The right-hand wall of a docking bay must shift 11.4 mm to the left and lock there by one finger, to suit the narrower of two controllers. Measured from its face in the wide setting and from the bay's stop, it runs in a sleeve 27.5 mm high at the stop, opening by 0.5 degrees a side; grooves 2 high, through the stop wall at the sleeve's top and bottom, span 10.4 to 38.2; the cover, 2 thick, lies 36.5 back, with notches 2.6 x 14.6 at 39.6 and 51, a finger slot 6.6 high joining them, and a slot 13 high out to 27. It also holds the controller, whose flank is 0.2 away with a recess 13 high and 2 deep from 27.7 to 33.7 back, against 38 N until a thumb frees it; 30,000 a year.

Wall, lock and catch all need some spring, so they are one PC-ABS moulding: a U of wall, top and bottom, closed by a 2 mm back. Its top and bottom follow the sleeve's draft with 0.2 mm of play. Two 16 mm tongues run in the grooves, and the front edges beside them bear on solid wall.

The lock is an arm in the back, 25 x 14 x 2 mm, cut free on three sides. Its 1.8 mm tooth has square flanks for side load and a tapered tip that finds the notch. Freeing it takes about 1.65 mm at 7 N/mm, some 11.5 N. Ribs 5.8 mm high reach through the cover for the finger.

The catch's arm is 12 mm wide and about 2.5 thick at its root, and its barb enters the recess by 1.5 mm. A paddle passes through the 13 mm slot, and a rib on the back stops it before the arm is bent too far.

CAD program (FreeCAD, mm):

```python
"""Slider. The bay's right wall, with the right catch. Its back lies on z = 0 and carries the locking tab."""

import FreeCAD as App
import Part
from FreeCAD import Vector
from math import radians, tan

PANEL_T = 2.5
SHORT = 6
SHORT_Y = PANEL_T + SHORT
WALL, ROOT, DRAFT, PLAY = 2, 2.2, 0.5, 0.2  # ROOT: a tall wall's thickness at its foot
SLOPE = tan(radians(DRAFT))
COVER_BACK = 49
CONTROLLER_H = 27.1
RECESS_AT, RECESS_H, RECESS_DEPTH = 27.7, 13, 2  # its front wall, which the barb holds
BAY_Y = SHORT_Y + WALL
BAY_H = CONTROLLER_H + 2 * PLAY
SLIDER_L = 60
SLIDER_WALL = 3.2
END_PLAY = 0.15
SLIDER_Y = COVER_BACK - 2 * WALL - END_PLAY
TONGUE_AT, TONGUE_L = SLIDER_L / 2, 16
TAB_ROOT = 30
TAB_TIP = 55
TAB_W = 14
TOOTH_AT, TOOTH_W, TOOTH_H, TOOTH_LEAD, GRIP_W, GRIP_H, GRIP_PITCH = 51, 2.4, 1.8, 0.5, 6, 5.8, 3.2
CATCH_W, CATCH_ROOT, CATCH_AT, BARB, RAMP, SLIT = RECESS_H - 1, 5, RECESS_AT + 0.3, RECESS_DEPTH - 0.3, 25, 1.5
CATCH_IN, CATCH_OUT = -0.4, -2.8  # the arm's faces at its foot
PADDLE_L, PADDLE_T, PADDLE_TOP, PADDLE_ROOM = 21, 3.2, 43, 3.8  # the thumb's paddle, and its room to swing outward
PADDLE_STOP = PADDLE_L + PADDLE_ROOM
SLIDER_FOOT = BAY_Y - SLIDER_Y
RIGHT_CATCH = App.Placement(Vector(0, 0, SLIDER_FOOT), App.Rotation(Vector(0, 0, 1), 180))  # on the slider


def frustum(length, width, top_length, top_width, height):
    """A centred block on z = 0 whose top differs in size from its foot."""
    wedge = Part.makeWedge(
        -length / 2, 0, -width / 2, -top_width / 2, -top_length / 2,
        length / 2, height, width / 2, top_width / 2, top_length / 2,
    )
    return wedge.rotated(Vector(0, 0, 0), Vector(1, 0, 0), 90)


def drafted(length, width, height, taper=DRAFT, radius=0):
    """A centred rectangle, with rounded corners if given a radius, that narrows from z = 0 up, or down if height < 0."""
    h = abs(height)
    inset = h * tan(radians(taper))
    if radius:
        x, y = length / 2 - radius, width / 2 - radius
        parts = [frustum(2 * x, width, 2 * x, width - 2 * inset, h)]
        for cx, cy, turn in ((x, y, 0), (-x, y, 90), (-x, -y, 180), (x, -y, 270)):
            corner = Part.makeCone(radius, radius - inset, h, Vector(0, 0, 0), Vector(0, 0, 1), 90)
            parts.append(corner.rotated(Vector(0, 0, 0), Vector(0, 0, 1), turn).translated(Vector(cx, cy, 0)))
        solid = frustum(length, 2 * y, length - 2 * inset, 2 * y, h).multiFuse(parts).removeSplitter()
    else:
        solid = frustum(length, width, length - 2 * inset, width - 2 * inset, h)
    if height < 0:
        solid = solid.rotated(Vector(0, 0, 0), Vector(1, 0, 0), 180)
    return solid


def catch_outline():
    """A catch from the side: up its back and out along the paddle, then down over the ramp, the barb and its face."""
    ramp_top = CATCH_AT + 0.5 + (BARB - CATCH_IN) / tan(radians(RAMP))
    knee = ramp_top - PADDLE_T / 2
    return [(CATCH_OUT, 0), (CATCH_OUT - knee * SLOPE, knee), (-PADDLE_L, PADDLE_TOP - PADDLE_T), (0.1 - PADDLE_L, PADDLE_TOP - 0.4),
            (1 - PADDLE_L, PADDLE_TOP), (CATCH_IN, ramp_top), (BARB - 0.05, CATCH_AT + 0.5), (BARB, CATCH_AT),
            (CATCH_IN + CATCH_AT * SLOPE, CATCH_AT), (CATCH_IN, 0)]


def catch_strip(outline):
    """An outline, as wide as a catch and with its draft."""
    draft = drafted(4 * PADDLE_L, CATCH_W, PADDLE_TOP + 1)
    points = [Vector(x, -CATCH_W, z) for x, z in outline]
    face = Part.Face(Part.makePolygon(points + points[:1]))
    return face.extrude(Vector(0, 2 * CATCH_W, 0)).common(draft)


def catch_room():
    """What a wall gives up for a catch: its foot, and above the root a slit to each side and the paddle's swing."""
    spread = PADDLE_TOP * SLOPE
    length = PADDLE_STOP + 2 * BARB + 2 * spread
    swing = drafted(length, CATCH_W + 2 * SLIT + 2 * spread, -PADDLE_TOP)
    swing = swing.translated(Vector(length / 2 - PADDLE_STOP, 0, CATCH_ROOT + PADDLE_TOP))
    return drafted(4 * ROOT, CATCH_W, CATCH_ROOT).fuse(swing)


deep = -SLIDER_FOOT - END_PLAY
height = BAY_H - 2 * PLAY + 2 * deep * SLOPE

# Wall, top and bottom
slider = drafted(SLIDER_L, height, -deep - WALL, radius=1).translated(Vector(SLIDER_L / 2, 0, 0))
spread = (deep + WALL) * SLOPE
pocket = drafted(SLIDER_L + 2 * spread, height - 2 * ROOT + 2 * spread, deep + WALL, radius=0.5 + spread)
slider = slider.cut(pocket.translated(Vector(SLIDER_WALL + SLIDER_L / 2, 0, -deep - WALL)))

# Back, with a lead-in for the controller
back = drafted(SLIDER_L, height, WALL, taper=20, radius=1).translated(Vector(SLIDER_L / 2, 0, 0))
slider = slider.fuse(back).removeSplitter()

# Right catch, and the rib that stops its paddle
room = catch_room()
room.Placement = RIGHT_CATCH * room.Placement
slider = slider.cut(room)
catch = catch_strip(catch_outline())
catch.Placement = RIGHT_CATCH * catch.Placement
slider = slider.fuse(catch)
rib = drafted(WALL, CATCH_W, WALL + END_PLAY).translated(Vector(PADDLE_STOP + WALL / 2, 0, WALL))
slider = slider.fuse(rib).removeSplitter()

# The front edges bear on the bay's front wall to each side of two tongues
front = Part.makeBox(SLIDER_L, BAY_H, WALL, Vector(0, -BAY_H / 2, -deep - WALL))
tongues = Part.makeBox(TONGUE_L, 2 * BAY_H, WALL, Vector(TONGUE_AT - TONGUE_L / 2, -BAY_H, -deep - WALL))
slider = slider.cut(front.cut(tongues))

# Spring arm, cut free on three sides
slit = Part.Face(Part.makePolygon([
    Vector(TAB_ROOT, -TAB_W / 2 - SLIT, 0),
    Vector(TAB_TIP + SLIT, -TAB_W / 2 - SLIT, 0),
    Vector(TAB_TIP + SLIT, TAB_W / 2 + SLIT, 0),
    Vector(TAB_ROOT, TAB_W / 2 + SLIT, 0),
    Vector(TAB_ROOT, TAB_W / 2, 0),
    Vector(TAB_TIP, TAB_W / 2, 0),
    Vector(TAB_TIP, -TAB_W / 2, 0),
    Vector(TAB_ROOT, -TAB_W / 2, 0),
    Vector(TAB_ROOT, -TAB_W / 2 - SLIT, 0),
])).extrude(Vector(0, 0, WALL))
slit = slit.makeFillet(0.6, [edge for edge in slit.Edges if edge.BoundBox.ZLength > WALL / 2])
slider = slider.cut(slit)

# Tooth, whose tapered tip finds the notch from the end stop, and three ribs on a spine for the finger
tooth_foot = TOOTH_H - TOOTH_LEAD
inset = tooth_foot * SLOPE
tooth = drafted(TOOTH_W, TAB_W, tooth_foot)
tip = drafted(TOOTH_W - 2 * inset, TAB_W - 2 * inset, TOOTH_LEAD, taper=30)
tooth = tooth.fuse(tip.translated(Vector(0, 0, tooth_foot)))
slider = slider.fuse(tooth.translated(Vector(TOOTH_AT, 0, WALL)))
for x in (TOOTH_AT - GRIP_PITCH, TOOTH_AT, TOOTH_AT + GRIP_PITCH):
    grip = drafted(GRIP_PITCH / 2, GRIP_W, GRIP_H, radius=0.5)
    slider = slider.fuse(grip.translated(Vector(x, 0, WALL)))
spine = drafted(2 * GRIP_PITCH, GRIP_PITCH / 2, GRIP_H - 0.8)
slider = slider.fuse(spine.translated(Vector(TOOTH_AT, 0, WALL)))

result = slider.removeSplitter()
Part.show(result)
```
